A motor's lead screw raises a robot arm's lift through this floor, which must only rest on the nut, so that the lift comes down on a hand with its own 10 N and the nut can run on alone. From the screw's axis and the floor's underside, the nut has a 22 mm flange below, a 10.2 mm neck that rises 10 mm, and two upright M3 screws 8 mm to each side that must slide; the lift's front wall is 51 mm in front, with M3 screws 16 mm to each side; the shroud's inner faces are 34.3 mm to each side, with M3 screws 0.5 and 8 mm behind the axis; all these screws lie 4 mm above the underside; and cable mounts need M2.5 threads 26 mm to each side, facing forward, with a free way for wires and hoses before them. The motor can stall with 80 N upward; the arm's motors hang 14 mm above the underside, and 300 are needed a year.

Bolted to the nut, the floor would press a hand down with the motor's force. So the nut's neck passes through an 11 mm hole and its two screws slide in 3.4 mm holes: they stop the nut from turning but cannot pull the lift down.

Upward, the floor is a bracket from the front wall. A neck 16 mm wide joins a front flange to the rear part, and leaves room on both sides for wires and hoses. At the neck's front end a stall gives 80 x 44 / (16 x 8²/6) = 21 MPa, which is low for aluminium.

The thickness of 8 mm comes from the edges. All side threads sit at half height, and the front joint prises about an edge 4 mm from its two screws: 80 x 51 / 4 = 1,020 N, or 510 N each. A thinner floor would raise that pull.

The outline is milled from plate with 4.5 mm radii where the neck begins and ends, and the edges are tapped in a jig.

The part in OpenSCAD (millimetres):

```openscad
// Lift floor. It only rests on the lead nut, so the lift comes down on a hand or a lid with no more than its weight, 10 N.
// The underside is z = 0, the screw's axis stands at x = 0, y = 73, and the front wall lies toward -y.

$fn = 96;
eps = 0.01;

SIDES = [-1, 1];
// [thread, size]
PITCH = [[1.6, 0.35], [2, 0.4], [2.5, 0.45], [3, 0.5], [4, 0.7], [5, 0.8], [10, 1]];
CORE = [[1.6, 1.25], [2, 1.6], [2.5, 2.05], [3, 2.5], [4, 3.3], [5, 4.2], [10, 9]];
CLEAR = [[1.6, 1.8], [2, 2.4], [2.5, 2.9], [3, 3.4], [4, 4.5], [5, 5.5]];
LIFT_W = 72;
LIFT_T = 6;
SLIDE_Y = 16;
SHROUD_T = 1.2;
SHROUD_W = LIFT_W - 1;
SHROUD_SCREWS = [73.5, 81];
FLOOR_SCREWS = [-16, 16];
SCREW_Y = 73;
NUT_CIRCLE = 16;
FLOOR_EDGE = 63;
MOUNT_THREAD = [2.5, 5.2];
FLOOR_MOUNT_X = 26;

half = SHROUD_W / 2 - SHROUD_T;
front = SLIDE_Y + LIFT_T;
thickness = LIFT_T + 2;

// Cutters go down from z = 0.
module bore(d, depth) {
    translate([0, 0, -depth])
        cylinder(d = d, h = depth + eps);
}

module tapped(d, depth) {
    bore(d, depth);
    bore(lookup(d, CORE), depth + 3 * lookup(d, PITCH));
}

module plan() {
    // rounds the inner corners only
    offset(r = -4.5) offset(delta = 4.5)
        polygon([
            [-21, front], [21, front], [21, front + 7], [8, front + 7],
            [8, FLOOR_EDGE], [half, FLOOR_EDGE], [half, 86],
            [-half, 86], [-half, FLOOR_EDGE], [-8, FLOOR_EDGE],
            [-8, front + 7], [-21, front + 7]
        ]);
}

difference() {
    linear_extrude(thickness) plan();

    translate([0, SCREW_Y, -eps])
        cylinder(r = 5.5, h = thickness + 2 * eps);

    // two long screws slide here and keep the nut from turning
    for (side = SIDES)
        translate([side * NUT_CIRCLE / 2, SCREW_Y, -eps])
            cylinder(d = lookup(3, CLEAR), h = thickness + 2 * eps);

    for (side = SIDES)
        translate([side * FLOOR_MOUNT_X, FLOOR_EDGE, thickness / 2])
            rotate([90, 0, 0])
                tapped(MOUNT_THREAD[0], MOUNT_THREAD[1]);

    // right through the front bar
    for (x = FLOOR_SCREWS)
        translate([x, front, thickness / 2])
            rotate([90, 0, 0])
                bore(3, 7 + eps);

    for (side = SIDES, y = SHROUD_SCREWS)
        translate([side * half, y, thickness / 2])
            rotate([0, side * 90, 0])
                tapped(3, 6);
}
```
